Door over a gas detector in the front left corner of a robot's body; five a year.

Datum: x from the centre line, y back from the front face, z from the floor, in mm. The roof opening has corners (x, y) at (161, 15), (147, 29), (147, 141) and (192, 141). The roof rises from z = 230 at y = 0 by 25 in 162. The body's side is at x = 192, its corner cut at 45° from (146, 0). Below, a fixed guard ends at z = 189. Only its partition, 1.2 mm inboard of the door and behind it, runs on up to the roof; it keeps rain off the electronics, and the detector's side drains.

The detector fills x 153 to 179, y 54 to 112, up to z = 232; its belt clip reaches x = 182 between y = 73 and 93, and its plug stands behind it.

A hinge leaf, pin at (194.5, 140.5), bolts on outside with M3 at y = 132, z = 198 and 224. A magnetic catch, 19 x 26, goes outside at the front edge, M3 at z = 206 and 220.

Crews inject test gas with the door shut. Rain, knocks, gloves.

The door closes a sloping roof, a slanted front and a side at once. For five a year I print it in PA12 powder as one shell and dye it black, with no tool and no joints.

Walls and roof are 2.5 mm. The shell is open below, inboard and behind, so it swings clear of the detector and its plug. Its edges keep 0.7 to 1.2 mm from the opening and 0.5 mm from the guard.

The lowest 6.5 mm follows the body's 45° corner. Above z = 196 the front is set back, running from (162, 16) to (192, 62), and still clears the detector by 4 mm. That leaves a solid level ledge. A 2.3 mm hole through it is the test-gas port, and a 2.9 mm tapping screw shuts it.

Hinge and catch get 3.4 mm holes through the wall. The catch's centre sits 10 mm from the front edge, so its half on the body can lie right beside it.

The door's edges lie flush behind gaps of about 1 mm, and the catch stands out only 5 mm, so neither gives a gloved hand a hold. The slanted front therefore has a pull between catch and port: a rib 4 mm thick and 30 mm high that stands out 20 mm, 15 mm further than the catch. It rises from the ledge, 5 mm clear of the catch and of the port's screw, and reaches out as far as the hinge's pin.

The part in CadQuery (millimetres):

```python
"""Detector door. The front face is at y = -266 here, so y is the brief's less 266; x and z are the brief's."""

import cadquery as cq

BROW_Z = 230
DECK_Z = 255
HALF_W = 192
FRONT_HALF = 146
FRONT_Y = -266
SEAM_Y = -104
CORNER_Y = FRONT_Y + HALF_W - FRONT_HALF
NOSE_SLOPE = (DECK_Z - BROW_Z) / (SEAM_Y - FRONT_Y)
DOOR_X, DOOR_TOP_X, DOOR_Y, DOOR_STEP_Z, DOOR_KNEE_Y, DOOR_WALL = 162, 148, -125.5, 196, -204, 2.5
DOOR_SILL_Z = DOOR_STEP_Z - 7  # top of the fixed guard
DOOR_FRONT_Y = FRONT_Y + DOOR_X - FRONT_HALF
HINGE_Z = 211
HINGE_SCREWS = (8.5, 13)
CATCH_Z = 213
CATCH_W = 19
CATCH_SCREW = 7
PULL_AT, PULL_T, PULL_H, PULL_OUT = 27, 4, 30, 20  # from the front edge, midway between the catch and the port's screw
SIDES = (1, -1)

NOSE_TOP = cq.Plane(origin=(0, FRONT_Y, BROW_Z), xDir=(1, 0, 0), normal=(0, -NOSE_SLOPE, 1))
CHAMFER_FACE = cq.Plane(origin=(DOOR_X, DOOR_FRONT_Y, 0), xDir=(1, 1, 0), normal=(1, -1, 0))
DOOR_ALONG = cq.Vector(HALF_W - DOOR_X, DOOR_KNEE_Y - DOOR_FRONT_Y, 0).normalized()
DOOR_FACE = cq.Plane(
    origin=(DOOR_X, DOOR_FRONT_Y, 0), xDir=DOOR_ALONG, normal=DOOR_ALONG.cross(cq.Vector(0, 0, 1))
)
CATCH_OFF = CATCH_W / 2 + 0.5
LEDGE_SCREW = CHAMFER_FACE.toWorldCoords((37, DOOR_STEP_Z, -3.6))


def above_nose(offset=0):
    """All that lies above the sloping top of the nose, moved by offset along its normal."""
    return cq.Workplane(NOSE_TOP).workplane(offset=offset).rect(600, 600).extrude(100)


def corner_prism(knee, low, high):
    rear = DOOR_Y - 0.5
    return (
        cq.Workplane("XY", origin=(0, 0, low))
        .polyline([
            (DOOR_TOP_X, DOOR_FRONT_Y + DOOR_X - DOOR_TOP_X),
            (DOOR_X, DOOR_FRONT_Y),
            (HALF_W, knee),
            (HALF_W, rear),
            (DOOR_TOP_X, rear),
        ])
        .close()
        .extrude(high - low)
    )


def corner_room(face, low, high):
    start = face.toWorldCoords((-30, 0, -DOOR_WALL))
    knee = start + face.xDir * ((HALF_W - DOOR_WALL - start.x) / face.xDir.x)
    return (
        cq.Workplane("XY", origin=(0, 0, low))
        .polyline([(start.x, start.y), (knee.x, knee.y), (knee.x, SEAM_Y), (start.x, SEAM_Y)])
        .close()
        .extrude(high - low)
    )


door = (
    corner_prism(CORNER_Y, DOOR_SILL_Z + 0.5, DOOR_STEP_Z)
    .union(corner_prism(DOOR_KNEE_Y, DOOR_STEP_Z, DECK_Z))
    .cut(above_nose())
    .cut(corner_room(DOOR_FACE, DOOR_SILL_Z, DECK_Z).cut(above_nose(-DOOR_WALL)))
)

hinge_holes = (
    cq.Workplane("YZ", origin=(HALF_W, 0, 0))
    .pushPoints([(DOOR_Y - HINGE_SCREWS[0], HINGE_Z + s * HINGE_SCREWS[1]) for s in SIDES])
    .circle(3.4 / 2)
    .extrude(-DOOR_WALL)
)
catch_holes = (
    cq.Workplane(DOOR_FACE)
    .pushPoints([(CATCH_OFF, CATCH_Z + s * CATCH_SCREW) for s in SIDES])
    .circle(3.4 / 2)
    .extrude(-DOOR_WALL)
)
# port for test gas, shut by a screw
port = cq.Workplane("XY", origin=LEDGE_SCREW.toTuple()).circle(2.3 / 2).extrude(-8)
door = door.cut(hinge_holes).cut(catch_holes).cut(port)

# a pull for gloved hands, standing on the ledge
pull = (
    cq.Workplane(DOOR_FACE)
    .center(PULL_AT, DOOR_STEP_Z + PULL_H / 2)
    .rect(PULL_T, PULL_H)
    .extrude(PULL_OUT)
)

result = door.union(pull)
```
